- 20,000 a year of the end cover for a servo motor; it shields the encoder and carries its socket.
- Datum: the motor's mounting face and shaft axis; z rearward, y up, angles from +x towards +y.
- Brake housing: meets at z 92, with a 72 mm spigot 3 mm long, which carries a 70 x 1 O-ring to seal the joint, and a 3 mm dowel standing 4 mm out at radius 42.5, 300°.
- Four M3x16 button-head screws at radius 42.5, at 60, 150, 240 and 330°; they need at least 6 mm in the housing's thread, which starts at z 92.
- Inside: parts reach z 105, and leads loop out to radius 32.5.
- Encoder socket: base 15 (along z) x 18 mm on top, centred at x -14, z 99.5. Its 8 x 1 O-ring needs a flat seat. Two M2 screws enter 3 mm, at x -19.5, z 95 and x -8.3, z 103.8. Five 0.7 mm leads pass through its middle.
- Room: ends before z 120; 88 mm square; 10 mm mounting-screw heads pass at radius 45, on the diagonals.
- Sealed to IP55.

The cover is a thin cup with lugs, so it is die-cast in A380 with 1° of draft, then bored and drilled.

The end wall is 2.5 mm thick and closes at z 108.5, which leaves 1 mm over the tallest part inside. The room is still 69.5 mm wide at the leads' loop, which needs 65. A 72 mm register slides over the housing's spigot. The four screw holes would match in any quarter turn; the dowel's hole allows only one.

Screw heads sit in corner notches at z 101.5. A 16 mm screw then clamps 9.5 mm of lug and has 6.5 mm left for the thread.

A drafted, painted surface won't seal an O-ring, so a pad 19 mm wide is milled flat, 39.4 mm above the axis. A 6.5 mm hole passes the leads inside the ring. The lug below the socket has a smaller pocket than the others, to leave metal for one of the two blind M2 threads.

The part in CadQuery (millimetres):

```python
"""Encoder cover."""

import math
import cadquery as cq

HALF = 40  # axis to each flat
ARM = 25.5  # half width of each flat
GROOVE_R = 6.5  # corner grooves, which clear the mounting bolts
NOTCH_R = 4  # notches round the heads of the cover screws
REAR_EDGE_R = 2.2
END_EDGE_R = 0.8
COVER_Z = 92
COVER_SEAT_Z = 101.5
END_Z = 108.5
SCREW_R = 42.5  # circle of the cover screws, and of the motor's tie screws, which end ahead of this part
TIE_ANGLES, COVER_ANGLES = (30, 120, 210, 300), (60, 150, 240, 330)
STOCK = 0.6  # machining stock on die castings
DRAFT, CORE_DRAFT = 1, 3
FLOOR_R = 0.5
DEEP_POCKET = [(34.4, 15.5, 1.6), (38.1, 15.5, 1.6), (38.1, 23, 1.6), (30.2, 23, 1.6)]  # cores out a lug without a screw
SCREW_POCKETS = ([(35.9, 11, 1.2), (38.2, 11, 1.2), (38.2, 17.4, 1.2), (33.5, 17.4, 1.2)],
                 [(32.2, 19.2, 1), (33.8, 19.2, 1), (33.8, 23.2, 1), (29.4, 23.2, 1)])  # on both sides of a screw
CLEAR = {3: 3.4}  # clearance holes by thread
PITCH = {2: 0.4}
POINT = 0.5 / math.tan(math.radians(70))  # height of a 140 degree drill point, for each mm of diameter
BORE_D = 72
LEAD = 0.4  # lead-in chamfers
DOWEL_D = 3
DOWEL_PLAY = 0.1
DOWEL_DRILL = 5.5
DOWEL_ANGLE = 300
COVER_WALL = 2.5
ROOM_R = 35.3
REGISTER_L = 3.6
SOCKET_Z, SOCKET_X, SOCKET_SEAT, SOCKET_PAD_W = 99.5, -14, 39.4, 19
SOCKET_BASE = (15, 18)
SOCKET_SCREWS = ((-4.5, -5.5), (4.3, 5.7))
SOCKET_THREAD, SOCKET_DRILL, SOCKET_HOLE_D, SOCKET_HOLE_DEEP = 3.6, 4.4, 6.5, 11
SOCKET_LUG, SOCKET_POCKET = 120, [(33.8, 16.6, 1.1), (33.8, 23.4, 1.1), (28.9, 23.4, 1.1)]  # the lug under it is cored below its screw


def polar(r, angle):
    return r * math.cos(math.radians(angle)), r * math.sin(math.radians(angle))


def lean(depth, angle):
    return depth * math.tan(math.radians(angle))


def corners(points):
    """For each corner (x, y) or (x, y, radius) of a closed outline: the point, its radius and the unit ways to both neighbours."""
    spots = [cq.Vector(p[0], p[1]) for p in points]
    return [(b, p[2] if len(p) > 2 else 0, (a - b).normalized(), (c - b).normalized())
            for p, a, b, c in zip(points, spots[-1:] + spots, spots, spots[1:] + spots[:1])]


def outline(path, points):
    """A flat outline through (x, y) or (x, y, corner radius), on the workplane given."""
    for i, (spot, radius, back, ahead) in enumerate(corners(points)):
        half = back.getAngle(ahead) / 2
        reach = radius / math.tan(half)
        start = spot + back * reach
        path = path.lineTo(start.x, start.y) if i else path.moveTo(start.x, start.y)
        if radius:
            rise = radius / math.sin(half) - radius
            path = path.threePointArc(spot + (back + ahead).normalized() * rise, spot + ahead * reach)
    return path.close()


def drafted(points, z0, z1, angle):
    """A loft from an anticlockwise outline at z0 to the same at z1, drawn in by the draft angle."""
    inset, moved = lean(abs(z1 - z0), angle), []
    for spot, radius, back, ahead in corners(points):
        side = math.copysign(1, ahead.cross(back).z)  # +1 at an outside corner
        spot = spot + (back + ahead).normalized() * (side * inset / math.sin(back.getAngle(ahead) / 2))
        moved.append((spot.x, spot.y, radius and radius - side * inset))
    wires = [outline(cq.Workplane("XY", origin=(0, 0, z)), p).val() for z, p in ((z0, points), (z1, moved))]
    return cq.Workplane(obj=cq.Solid.makeLoft(wires, True))


def turned(points):
    """A half section through (r, z) or (r, z, corner radius), revolved about z."""
    return outline(cq.Workplane("XZ"), points).revolve(360, (0, 0, 0), (0, 1, 0))


def blind_thread(d, thread, drill):
    """A tapped hole that goes down from z = 0."""
    core = (d - PITCH[d]) / 2
    return turned([(0, 0), (d / 2, 0), (d / 2, -thread), (core, -thread), (core, -drill), (0, -drill - 2 * core * POINT)])


def dowel_hole(z, play=0):
    """The dowel's hole in the joint face at z."""
    r = (DOWEL_D + play) / 2
    tip = z + DOWEL_DRILL + lean(0.9 * r, 31)
    hole = turned([(0, z), (r, z), (r, z + DOWEL_DRILL), (r / 10, tip), (0, tip)])
    return hole.translate((*polar(SCREW_R, DOWEL_ANGLE), 0))


def but(angles, angle):
    return [a for a in angles if a != angle]


def body_corners(half, arm, edge):
    """The body's outline: a square with grooved corners."""
    points = []
    for turn in range(0, 360, 90):
        c, s = polar(1, turn)
        corner = [(half, arm, edge), (arm, arm, GROOVE_R), (arm, half, edge)]
        points += [(x * c - y * s, x * s + y * c, r) for x, y, r in corner]
    return points


def lug_pockets(outlines, angles, z0, z1, draft=CORE_DRAFT):
    """Cores that run up from z0 to z1 in the lugs at those screw angles."""
    cores = cq.Workplane("XY")
    for points in outlines:
        for angle in angles:
            placed = [(y, x, r) for x, y, r in points[::-1]] if angle % 90 > 45 else points
            core = drafted(placed, z0, z1, draft).rotate((0, 0, 0), (0, 0, 1), angle - angle % 90)
            cores = cores.add(core.edges(">Z").fillet(FLOOR_R))
    return cores


def register_cut(z):
    """The bore that takes a spigot, from its mouth at z, and the stock ahead of the joint face."""
    return turned([(0, z - 2), (2 * HALF, z - 2), (2 * HALF, z), (BORE_D / 2 + LEAD, z), (BORE_D / 2, z + LEAD),
                   (BORE_D / 2, z + REGISTER_L, 0.4), (0, z + REGISTER_L)])


SOCKET_PLANE = cq.Plane(origin=(SOCKET_X, SOCKET_SEAT, SOCKET_Z), xDir=(0, 0, 1), normal=(0, 1, 0))


def cover_casting():
    parting, ceiling = COVER_Z - STOCK, END_Z - COVER_WALL
    cover = drafted(body_corners(HALF, ARM, REAR_EDGE_R), parting, END_Z, DRAFT).edges(">Z").fillet(END_EDGE_R)
    # Notches for the screw heads
    for angle in COVER_ANGLES:
        x, y = polar(SCREW_R, angle)
        x, y = x + math.copysign(NOTCH_R, x), y + math.copysign(NOTCH_R, y)
        notch = [(x + i * 2 * NOTCH_R, y + j * 2 * NOTCH_R, NOTCH_R) for i, j in ((-1, -1), (1, -1), (1, 1), (-1, 1))]
        cover = cover.cut(drafted(notch, COVER_SEAT_Z, END_Z, -2 * DRAFT))
    room = turned([(0, parting), (ROOM_R, parting), (ROOM_R - lean(ceiling - parting, 2.5), ceiling, 1.5), (0, ceiling)])
    return (
        cover.cut(room)
        .cut(lug_pockets([DEEP_POCKET], but(but(TIE_ANGLES, SOCKET_LUG), DOWEL_ANGLE), parting, ceiling))
        .cut(lug_pockets(SCREW_POCKETS, COVER_ANGLES, parting, COVER_SEAT_Z - 2.5))
        .cut(lug_pockets(SCREW_POCKETS, [DOWEL_ANGLE], parting, ceiling - 1, 2))
        .cut(lug_pockets([SOCKET_POCKET], [SOCKET_LUG], parting, ceiling, 2.5))
    )


screw_holes = (
    cq.Workplane("XY")
    .pushPoints([polar(SCREW_R, a) for a in COVER_ANGLES])
    .circle(CLEAR[3] / 2)
    .extrude(END_Z)
)
tapped = blind_thread(2, SOCKET_THREAD, SOCKET_DRILL).val()

cover = (
    cover_casting()
    .cut(register_cut(COVER_Z))
    .cut(screw_holes)
    .cut(cq.Workplane(SOCKET_PLANE).rect(2 * SOCKET_BASE[0], SOCKET_PAD_W).extrude(2))
    .cut(cq.Workplane(SOCKET_PLANE).circle(SOCKET_HOLE_D / 2).extrude(-SOCKET_HOLE_DEEP))
    .cut(cq.Workplane(SOCKET_PLANE).pushPoints(SOCKET_SCREWS).eachpoint(lambda loc: tapped.moved(loc), True))
    .cut(dowel_hole(COVER_Z, DOWEL_PLAY))
)

result = cover
```
